A chiller's tank has a bolted lid that stays joined to the refrigerant pipes. It can be unbolted and wedged up, but not taken away. This part seals the rim along one short end.

- Datum: the middle of that end's outer edge. The rim's flat is 22 mm wide from there inward.
- Seals along the two long sides lie at either end of it, with 276 mm between them.
- Two M6 bolts stand 100 mm apart, 10 mm in from the outer edge. Each has a steel spacer ring, 10 mm across and 3 mm high, which sets the gap under the lid.
- The spacers must stay with the seal while it is handled.
- It keeps dust out and vapour in. The tank's deionised water, at 15 to 35 °C, stays at least 25 mm below it, without pressure. At one end the heater's casing spills its water back into the tank 7 mm below the seal and 38 mm inward of it, so splashes can reach it.
- It must be replaceable with the lid only wedged up.
- Both ends use the same part: 800 a year.

Because the lid never comes away, a closed frame would be trapped by what hangs from it. A straight strip can be drawn out sideways through the wedged gap.

The strip is 278 × 22 mm, so it covers the rim's whole flat and butts against the side seals. Plain butt joints are enough for vapour and a few splashes, as long as they are closed. Sponge of this length is cut only to within about 1.5 mm, so a strip made to the 276 mm between the side seals could leave a slit of 1.5 mm. The 2 mm of extra length prevent that: even the shortest strip, at 276.5 mm, presses on both side seals. The longest is 3.5 mm over, little more than 1% of its length, and the soft sponge takes that up.

It is closed-cell EPDM sponge, which takes up no water and seals under light bolts. The sponge is 4.5 mm thick, and the spacers stop the lid at 3 mm, so it is squeezed by a third however hard the bolts are tightened. The two holes are 9.6 mm across and grip the 10 mm spacers, which then travel with the strip.

The holes lie 1 mm off the strip's centre line. For the other end of the tank the strip is turned round. A die cuts outline and holes in one stroke, which suits 800 flat pieces a year.

CAD program (build123d, mm):

```python
"""Lid end gasket, before it is squeezed. The origin is the middle of its underside; the outer edge, the brief's datum, lies at y = -11."""

from build123d import *

X, Y, Z = Vector(1, 0, 0), Vector(0, 1, 0), Vector(0, 0, 1)
CUT, SIDES = Mode.SUBTRACT, (-1, 1)
SHEET = 2.5
RAIL_ZS = (249, 536.5, 902.5)
TANK_SHELF_Z = RAIL_ZS[0] + 2 * SHEET
TANK_X, TANK_YS, TANK_H, TANK_T, FOAM = 140, (420, 820), 320, 2, 20
RIM_W = 20
RIM_T = 6
LID_GASKET = 3
GASKET = 2
FLANGE_T = 8
LID_SPONGE = 4.5
END_EXCESS = 2  # over the space between the side seals, so that a strip cut 1.5 short still presses on both
SPACER = (10, 6.4)
SPACER_HOLE = SPACER[0] - 0.4  # the gasket keeps hold of its spacers
LID_T = 8
TANK_Y, TANK_L, TANK_Z = sum(TANK_YS) / 2, TANK_YS[1] - TANK_YS[0], TANK_SHELF_Z + FOAM
RIM_Z = TANK_Z + TANK_H
LID_Z = RIM_Z + RIM_T + LID_GASKET
LID_TOP = LID_Z + LID_T
FLANGE_Z = LID_TOP + GASKET
FLANGE_TOP = FLANGE_Z + FLANGE_T
HEATER = (65, 505)
HEATER_PCD = 110
HEATER_CAP = (84, 70, 60, 1)
PUMP = (45, 720)
MOTOR_Z = 672
MOTOR_BOLTS = 100


def at(point, axis=Z, across=None):
    """A place whose z lies along axis."""
    return Location(Plane(point, x_dir=across or (Y if abs(axis.X) > 0.9 else X), z_dir=axis))


def corners(place, size, z=0):
    return [place * Pos(u * size[0] / 2, v * size[1] / 2, z) for u in SIDES for v in SIDES]


def grown(size, by):
    return size[0] + by, size[1] + by


def circle(place, d, count, start=0):
    return [place * Rot(0, 0, start + 360 * k / count) * Pos(d / 2, 0, 0) for k in range(count)]


LID_AT = Pos(0, TANK_Y, LID_Z)
MOTOR_AT = at((*PUMP, MOTOR_Z), -Z)
M6X18 = {
    "lid": [Pos(s * (TANK_X + RIM_W / 2), TANK_Y + k * (TANK_L + RIM_W) / 4, LID_TOP) for s in SIDES for k in range(-2, 3)]
    + corners(LID_AT, (100, TANK_L + RIM_W), LID_T),
    "motor": circle(MOTOR_AT * Pos(0, 0, FLANGE_T), MOTOR_BOLTS, 4, 45),
    "heater": circle(Pos(*HEATER, FLANGE_TOP + HEATER_CAP[3]), HEATER_PCD, 4, 45),
}


def block(xs, ys, zs, mode=Mode.ADD):
    with Locations((min(xs), min(ys), min(zs))):
        Box(*(max(v) - min(v) for v in (xs, ys, zs)), align=Align.MIN, mode=mode)


def rod(d, zs, *places, mode=Mode.ADD):
    with Locations(*(place * Pos(0, 0, sum(zs) / 2) for place in places or [Pos()])):
        Cylinder(d / 2, max(zs) - min(zs), mode=mode)


def bore(d, zs, *places):
    rod(d, zs, *places, mode=CUT)


def seen_from(place, others):
    return [place.inverse() * other for other in others]


def holes(d, screws, place, deep=12):
    """Holes for these screws in the piece that lies at place."""
    bore(d, (-deep, 0.5), *seen_from(place, screws))


def both(half):
    return -half, half


LID_SIZE, TANK_INSIDE = grown((2 * TANK_X, TANK_L), 2 * RIM_W), grown((2 * TANK_X, TANK_L), -2 * TANK_T)
STRIP_W, STRIP_Z = RIM_W + TANK_T, -(LID_GASKET + LID_SPONGE) / 2
END_STRIPS_AT = [LID_AT * Pos(0, s * (LID_SIZE[1] - STRIP_W) / 2, STRIP_Z) for s in SIDES]
length = TANK_INSIDE[0] + END_EXCESS
place = END_STRIPS_AT[0]

with BuildPart() as strip:
    block(both(length / 2), both(STRIP_W / 2), (0, LID_SPONGE))
    holes(SPACER_HOLE, M6X18["lid"], place, 2 * LID_T)

result = strip.part
```
